At each end of a motor-driven slider's travel, a proximity switch must look down on the slider's flat top from 2 mm above it. The switch is 40 mm high, 26 mm wide and 12 mm thick, weighs 30 g and has two M4 screw holes 18 mm apart at mid-height; it hangs beside an aluminium beam whose side face has two level 10 mm slots, 78.5 and 123.5 mm above the slider's top. The slider reaches 20 mm out from that face, the switching point must be adjustable along the travel, and four of these holders are needed a year for a dry laboratory.

A flat strip does the job, because the slider's top already reaches out under a switch mounted on the beam's side. It is laser-cut from 4 mm S235 and zinc plated, with no bend.

The switch's centre must be 22 mm above the slider. The two 9 mm holes are therefore 56.5 and 101.5 mm above the switch screws and meet both slots. Two slots keep the strip upright, while loosened slot nuts let it slide along the beam to set the switching point.

The M4 threads are cut straight into the plate. At 4 mm they have more than five turns, enough for a 30 g switch, and no nuts are needed behind.

The strip is 36 mm wide and ends 18 mm below the switch's centre. This is 4 mm above the slider, so the switch's face stays the lowest point.

The part in build123d (millimetres):

```python
"""Switch arm.

The origin is midway between the switch screws, 22 mm above the slider's top, on the face that lies against the beam.
y points up and z away from the beam; the SPINE, BED_LOW and SWITCH_Z heights are taken from the floor.
"""

from build123d import *

Z = Vector(0, 0, 1)
DOWN = (Align.CENTER, Align.CENTER, Align.MAX)
CUT = Mode.SUBTRACT
PITCH = {4: 0.7, 5: 0.8, 6: 1, 8: 1.25, 10: 1.5, 12: 1.75, 16: 2}
CLEAR = {4: 4.5, 5: 5.5, 6: 6.6, 8: 9, 10: 11, 12: 13.5}


def grid(first, second):
    return [(a, b) for a in first for b in second]


def both(size):
    return (-size, size)


GRID = 45
FOUR_SLOTS = [(k - 1.5) * GRID for k in range(4)]
SPINE_LOW = 230
SPINE_Z = SPINE_LOW + 2 * GRID
SPINE_SLOTS = [SPINE_Z + k for k in FOUR_SLOTS]
BED_T = 20
BED_LOW = SPINE_LOW - BED_T
TRACK_H = 36
SWITCH_ARM = (36, 132, 4)
SWITCH = (12, 26, 40)
SWITCH_GAP = 2
SWITCH_SCREWS, SWITCH_Z = both(9), BED_LOW - TRACK_H + SWITCH_GAP + SWITCH[2] / 2
HOLES = []  # a record of each hole: kind, diameter, direction, place and depth


def listed(kind, d, way, points, depth, **more):
    HOLES.extend(dict(kind=kind, d=d, way=way, at=Vector(p), depth=depth, **more) for p in points)
    return Locations(*[Plane(p, z_dir=-way) for p in points])


def drill_point(d, depth):
    with Locations((0, 0, -depth)):
        Cone(0, d / 2, 0.3 * d, align=DOWN, mode=CUT)


def drilled(d, way, points, depth, blind=False, kind="drill"):
    with listed(kind, d, way, points, depth, blind=blind):
        Cylinder(d / 2, depth, align=DOWN, mode=CUT)
        if blind:
            drill_point(d, depth)


def core(m, pitch=None):
    return round(m - (pitch or PITCH[m]) + 0.001, 1) if m != 12 or pitch else 10.2


def tapped(m, way, points, depth, blind=True, pitch=None):
    deep = depth + 3 * (pitch or PITCH[m]) if blind else depth
    with listed("tap", core(m, pitch), way, points, deep, blind=blind, m=m, pitch=pitch or PITCH[m], thread=depth):
        Cylinder(m / 2, depth, align=DOWN, mode=CUT)
        if blind:
            Cylinder(core(m, pitch) / 2, deep, align=DOWN, mode=CUT)
            drill_point(core(m, pitch), deep)


def at_z(z, points):
    return [(x, y, z) for x, y in points]


SWITCH_ARM_HOLES = [(0, z - SWITCH_Z) for z in SPINE_SLOTS[:2]]

width, length, thick = SWITCH_ARM
with BuildPart() as arm:
    with BuildSketch():
        with Locations((0, length / 2 - 18)):
            RectangleRounded(width, length, 4)
    extrude(amount=thick)
    drilled(CLEAR[8], -Z, at_z(thick, SWITCH_ARM_HOLES), thick)
    tapped(4, -Z, at_z(thick, grid(SWITCH_SCREWS, (0,))), thick, blind=False)

result = arm.part
```
